Children will lean on the rear wing of this toy car: allow 50 N straight down at its middle. It rests on two upright plates, 2.5 mm thick and 44.5 mm apart between centres, whose top edges rise rearwards at 9°. From a 2 mm screw in each plate, the edge supports the wing 13 mm forwards and 9 mm rearwards. Around each screw a tab of the plate, 7 mm long, stands 2.2 mm above that edge, and the screw has a 5 mm flange. The car may be 110 mm wide and the wing may reach 40 mm behind the screws. The yearly need is 30,000, for dry indoor use.

The hand decides the layout of the windows. On supports 44.5 mm apart, 50 N at the middle bends the wing with 50 × 44.5/4 = 556 N·mm. I keep a solid strip 23 mm wide between the front and rear windows, across the line of the screws. In 2.5 mm plywood its section modulus is 24 mm³ and the stress 23 MPa, against about 38 MPa allowed along the face grain. So the grain must run from plate to plate.

The outline, the windows and the slots all lie in one plane, which suits laser cutting without a tool. Two slots of 7.3 × 2.8 mm drop over the tabs and fix the wing in both directions. The tabs end 0.3 mm below the top face, so each screw's flange presses on the wood beside the slot and clamps the wing.

Overall it is 70.5 × 88 mm, with slotted tips outside the plates.

The model, in CadQuery:

```python
"""Wing."""

import cadquery as cq

PLY = 2.5  # three-ply basswood modelling sheet
SLOT_PLAY = 0.3
SIDE_Y = 22.25  # middle of each side plate
WING_TAB = 7
WING_EDGE = [(-44.5, 0), (-40.5, 24), (-21.5, 26.5), (-21.5, 36.5), (-9.5, 44), (23, 44), (26, 41), (26, 37), (18, 28.5), (26, 0)]
WING_TIP_SLOT = [(-17, 33.5), (14.5, 33.5), (21, 39.5), (-7, 39.5)]
WING_FRONT_WINDOW = [(-40, 5), (-27, 9), (-19, 23.5), (-38.5, 20)]
WING_REAR_WINDOW = [(7.5, 12), (16, 19), (13.5, 28), (7.5, 28)]
WING_DART = [(-37, 0), (-22, 5), (-15.5, 15)]
WING_TAIL_WINDOW = [(7.5, 4), (17.5, 12.5), (21, 0)]


def both_halves(half):
    """The outline that is symmetric about y = 0, from the points of its right half."""
    return half + [(x, -y) for x, y in reversed(half) if y]


def pair(points):
    """A window of the right half, and its mirror image."""
    return [points, [(x, -y) for x, y in points]]


wing = cq.Workplane("XY").polyline(both_halves(WING_EDGE)).close()
for window in (WING_TIP_SLOT, WING_FRONT_WINDOW, WING_REAR_WINDOW):
    for points in pair(window):
        wing = wing.polyline(points).close()
for window in (WING_DART, WING_TAIL_WINDOW):
    wing = wing.polyline(both_halves(window)).close()
# slots for the pylons' tabs
wing = wing.pushPoints([(0, -SIDE_Y), (0, SIDE_Y)]).rect(WING_TAB + SLOT_PLAY, PLY + SLOT_PLAY)

result = wing.extrude(PLY)
```
